In a hand-operated three-jaw chuck, this ring turns on a 112 mm iron hub and moves all jaws together. Heights are from the table's face. A retaining plate supports it from below at 3 mm, and the body's recess above it is 177 mm wide with its ceiling at 25.3 mm. The jaws' teeth hang from 25.3 down to 20.5 mm; they are 5.9 mm thick with convex flanks, 12 mm apart, and stepped by a third of that from jaw to jaw. Two steel levers, 8 mm thick, will be welded to the rim between 7 and 15 mm. A pull of 150 N at 175 mm should put about 700 N on each jaw, and the grip must hold when the hand lets go. Grit gets in; 1,000 a year.

A flat spiral ridge with a 12 mm pitch matches the teeth, and its advance of 4 mm per third of a turn matches their steps. It makes two turns, from 60 to 84 mm radius. At 72 mm its slope is 12 / (2π x 72), or 1.5°, far below any friction angle, so the grip holds. With friction of 0.15, 26 N m gives 26 / (0.072 x 0.18) = 2 kN, about 700 N a jaw.

The ridge is 5.5 mm wide, which leaves 0.6 mm of play for the teeth. It stands 5 mm high and overlaps them by 4.5 mm.

The ring is 176 mm across, with a bore 0.08 mm over the hub, and lies 0.1 mm above its support. Its body is 16.9 mm thick, a long bearing on the hub and a deep rim for the levers.

I turn it from hollow bar and mill the spiral. 16MnCr5 accepts the levers' welds first; case hardening then gives the ridge a skin that resists grit. It can also move the bore by about 0.1 mm, more than the play on the hub, so I leave stock there and grind the bore to size last.

The model, in CadQuery:

```python
"""Scroll."""

from math import cos, radians, sin
import cadquery as cq

CHUCK_HUB = 112
SCROLL_D, SCROLL_LOW, SCROLL_TOP, RIDGE_TOP, SCROLL_PITCH, RIDGE_W, RIDGE_FROM = 176, 3.1, 20, 25, 12, 5.5, 61


def polar(r, angle):
    return r * cos(radians(angle)), r * sin(radians(angle))


def spiral(first, last, outward=0):
    """Sixths of a turn, each an arc about the next corner of a hexagon whose rim is one pitch long."""
    step = SCROLL_PITCH / 6

    def point(k, a):
        cx, cy = polar(step, 60 * k + 120)
        x, y = polar(RIDGE_FROM + outward + step * k, 60 * k + a)
        return cx + x, cy + y

    # The start and middle of each arc, then the end of the last one
    return [point(k, a) for k in range(first, last) for a in (0, 30)] + [point(last - 1, 60)]


def arcs(sketch, points):
    for middle, end in zip(points[1::2], points[2::2]):
        sketch = sketch.threePointArc(middle, end)
    return sketch


def ridge():
    outer, inner = spiral(0, 12, RIDGE_W / 2), spiral(0, 12, -RIDGE_W / 2)
    band = cq.Workplane("XY", origin=(0, 0, SCROLL_TOP)).moveTo(*outer[0])
    band = arcs(band, outer).tangentArcPoint(inner[-1], relative=False)
    band = arcs(band, inner[::-1]).tangentArcPoint(outer[0], relative=False)
    return band.close().extrude(RIDGE_TOP - SCROLL_TOP)


SCROLL_BORE = CHUCK_HUB + 0.08

result = (
    cq.Workplane("XY", origin=(0, 0, SCROLL_LOW))
    .circle(SCROLL_D / 2)
    .circle(SCROLL_BORE / 2)
    .extrude(SCROLL_TOP - SCROLL_LOW)
    .union(ridge())
)
```
